A robot's forearm is a pair of tubes. At three of its pivots the tubes end in a bearing joint, so 360 joints are needed a year.

Datum: pivot axis and the joint's middle plane; x along the forearm, z to the front.
- Tube fittings: M12 studs, 18 long, at z = ±37, with shoulders at x = 88.
- Bearings, both 32 mm outside: one 7 wide from z = 40 to 47, which floats on the pin; one 9 wide from z = -35 to -44, which locates the joint both ways. A head on the pin stands 1 mm ahead of the front bearing.
- Between the bearings sits a tip up to 54 mm wide and 21 in radius.
- One joint in three carries a hose support with an M3 screw on its rear face, at x = 55.
- Load: 800 N along the forearm, push or pull, which may fall almost wholly on one bearing, at 70 cycles a minute. Moving mass counts.

The two bearings must share one axis, so both prongs are bored to 31.975 mm in a single pass. I mill the fork from solid 6061 and anodise it with the seats masked.

The prongs stand 56 mm apart, 1 mm clear of the tip on each side, and are 20 mm thick, enough to house bearing and circlips. The light press fit may loosen when warm, so it isn't trusted along the axis. Circlips hold the rear bearing on both faces. In front, one circlip lies inside, with room for a 1 mm shim, and the pin's head guards the outside.

Eyes of 21 mm radius leave 5 mm round each bearing. The bridge runs from 55 to 88 mm, with R9 corners where the prongs meet it. Between the M12 holes a pocket 28 mm deep takes out 57 g and still leaves 9 mm beside each thread.

The model, in OpenSCAD:

```openscad
// Fork.

$fn = 96;
eps = 0.01;

LEAD_IN = 0.5;
BEARING_PRESS = 0.025;
// thread diameter, pitch, tap drill
M3 = [3, 0.5, 2.5];
M12 = [12, 1.75, 10.2];
DRILL_PAST = 3;  // pitches of drilled hole below a blind thread
EYE_R = 21;
BEARING_D = 32;
BEARING_W = 9;
BEARING_SEAT = BEARING_D - BEARING_PRESS;
CIRCLIP_D = 33.7;
CIRCLIP_T = 1.2;
GROOVE_W = 1.3;
SHIM_T = 1;
FORK_W = 96;
FORK_GAP = 56;
FORK_T = 28;
BRIDGE_FROM = 55;
FORK_L = 88;
NECK_R = 12;
CROTCH_R = 9;
// inner faces of the front and the rear bearing, from the middle
FORK_FLOATING = 40;
FORK_FIXED = 35;
// lightening pocket in the bridge
WINDOW = [44, 18];
WINDOW_R = 6;
WINDOW_DEPTH = 28;
FORK_CLIP_X = 55;
CLIP_THREAD = 7;
TUBE_PITCH = 74;
FITTING_THREAD = 21;

FORK_GRIP = FORK_FIXED + BEARING_W;
FORK_CIRCLIPS = [FORK_FLOATING - SHIM_T - CIRCLIP_T, CIRCLIP_T - FORK_FIXED, -FORK_GRIP];

// whole millimetres, a half goes down
function drill_depth(m, thread) = ceil(thread + DRILL_PAST * m[1] - 0.5);

// Holes go down from z = 0.
module hole(d, depth) {
    translate([0, 0, -depth])
        cylinder(d = d, h = depth + eps);
}

module lead_in(d, size = LEAD_IN) {
    translate([0, 0, -size])
        cylinder(r1 = d / 2, r2 = d / 2 + size + eps, h = size + eps);
}

module tapped(m, thread) {
    hole(m[0], thread);
    hole(m[2], drill_depth(m, thread));
}

// Each groove runs outward from its place.
module circlip_grooves(places) {
    for (z = places)
        translate([0, 0, z > 0 ? z : z - GROOVE_W])
            cylinder(d = CIRCLIP_D, h = GROOVE_W);
}

module rounded(size, radius) {
    offset(r = radius)
        offset(delta = -radius)
            square(size, center = true);
}

module fork_outline() {
    offset(r = -NECK_R)
        offset(delta = NECK_R) {
            circle(r = EYE_R);
            translate([0, -FORK_T / 2])
                square([FORK_L, FORK_T]);
        }
}

module fork_gap() {
    rotate([90, 0, 0])
        linear_extrude(2 * EYE_R + 2, center = true)
            rounded([2 * BRIDGE_FROM, FORK_GAP], CROTCH_R);
}

module bridge_window() {
    translate([FORK_L - WINDOW_DEPTH, 0, 0])
        rotate([90, 0, 90])
            linear_extrude(WINDOW_DEPTH + eps)
                rounded([WINDOW[1], WINDOW[0]], WINDOW_R);
}

// One bore for both bearings.
module eye_bore(width, circlips) {
    cylinder(d = BEARING_SEAT, h = width + 2 * eps, center = true);
    for (side = [0, 1])
        mirror([0, 0, side])
            translate([0, 0, width / 2])
                lead_in(BEARING_SEAT);
    circlip_grooves(circlips);
}

module fitting_holes() {
    for (side = [-1, 1])
        translate([FORK_L, 0, side * TUBE_PITCH / 2])
            rotate([0, 90, 0])
                tapped(M12, FITTING_THREAD);
}

difference() {
    linear_extrude(FORK_W, center = true)
        fork_outline();
    fork_gap();
    bridge_window();
    eye_bore(FORK_W, FORK_CIRCLIPS);
    fitting_holes();
    translate([FORK_CLIP_X, 0, -FORK_W / 2])
        rotate([180, 0, 0])
            tapped(M3, CLIP_THREAD);
}
```
